A flying vacuum collects live hornets in this bottle, and the crew takes it off by hand with the insects shut inside. Distances run from the floor of the collar that holds it.

- Collar: 64.7 mm bore, 70 mm outside, 24 mm deep. Two opposite slots, 4.7 mm wide, lock after a 30° turn, with the locking point 17 mm from the floor. Foam gaskets push the bottle outward into the lock.
- Lid: comes off with the bottle. Its shoulder meets the bottle's rim at 10 mm. Its 58.5 mm plug carries an O-ring for a 59 mm bore, at 16 mm. Behind that a filter, 58 mm across, reaches in to 60 mm, and a flap on its end swings out to 89 mm.
- Contents: 0.3 kg, and at least a quarter of a litre free round the lid.
- Room: 90 mm across and 140 mm deep.
- The inside is 3 kPa below the outside air.
- Outdoors, ten a year, and as light as possible.

The lid's filter takes up much of the inside, so the body must be wider than the neck. At 80 mm across, with the base at 124 mm, about 0.32 litre stays free.

Printed ASA forms neck, body and locking pins in one piece. The neck is 64 mm outside and 59 mm inside. Its 2.5 mm wall carries the pins and gives the O-ring a stiff seat, and a short taper at the rim leads the ring in. Two 4 mm pins at 17 mm reach out to 70 mm, flush with the collar.

The body needs much less. Suction of 3 kPa is a light load on a round shell, so its wall is 1.2 mm, with a 1.6 mm base.

The bottle is printed on that base. The heel widens from a 44 mm flat at roughly 45° and runs into the body with a large radius, so it needs no support. Only the pins do.

CAD program (CadQuery, mm):

```python
"""Catch bottle. z = 0 is the floor of its bayonet; the lid's head and the squeezed gasket lie between that and its mouth."""

import cadquery as cq

SHELL = 1.6
SEAL_LEAD_IN = (0.7, 2)
BOTTLE_D, BOTTLE_L, BOTTLE_NECK_D, BOTTLE_MOUTH, BOTTLE_SHOULDER, BOTTLE_HEEL, BOTTLE_HEEL_R, BOTTLE_WALL = 80, 124, 64, 59, 10, 18, 26, 1.2
BAYONET_D = 70
BAYONET_L = 24
BAYONET_PIN = 4
BAYONET_Z = 17
SCREEN_HEAD = 10

body, neck, mouth, shoulder, foot = BOTTLE_D / 2, BOTTLE_NECK_D / 2, BOTTLE_MOUTH / 2, BAYONET_L + 0.5, BOTTLE_D / 2 - BOTTLE_HEEL
wall = (
    cq.Sketch()
    .polygon([
        (mouth, SCREEN_HEAD + SEAL_LEAD_IN[1]),
        (mouth + SEAL_LEAD_IN[0], SCREEN_HEAD),
        (neck, SCREEN_HEAD),
        (neck, shoulder),
        (body, shoulder + BOTTLE_SHOULDER),
        (body, BOTTLE_L - 1.1 * BOTTLE_HEEL),
        (foot, BOTTLE_L),
        (0, BOTTLE_L),
        (0, BOTTLE_L - SHELL),
        (foot - 0.4, BOTTLE_L - SHELL),
        (body - BOTTLE_WALL, BOTTLE_L - 1.1 * BOTTLE_HEEL - 0.7),
        (body - BOTTLE_WALL, shoulder + BOTTLE_SHOULDER + 0.6),
        (mouth, shoulder - 1),
        (mouth, SCREEN_HEAD + SEAL_LEAD_IN[1]),
    ])
    .vertices(cq.selectors.BoxSelector((body - 2 * BOTTLE_WALL, BOTTLE_L / 2, -1), (body + 1, BOTTLE_L, 1)))
    .fillet(BOTTLE_HEEL_R)
    .reset()
    .vertices(cq.selectors.BoxSelector((body - 2 * BOTTLE_WALL, 0, -1), (body + 1, BOTTLE_L / 2, 1)))
    .fillet(BOTTLE_SHOULDER)
    .reset()
)
bottle = cq.Workplane("XZ").placeSketch(wall).revolve(360, (0, 0, 0), (0, 1, 0))

pin = (
    cq.Workplane("XZ", origin=(0, 0, BAYONET_Z))
    .workplane(offset=neck - 1)
    .circle(BAYONET_PIN / 2)
    .extrude(BAYONET_D / 2 - neck + 1)
)

result = bottle.union(pin).union(pin.mirror("XZ"))
```
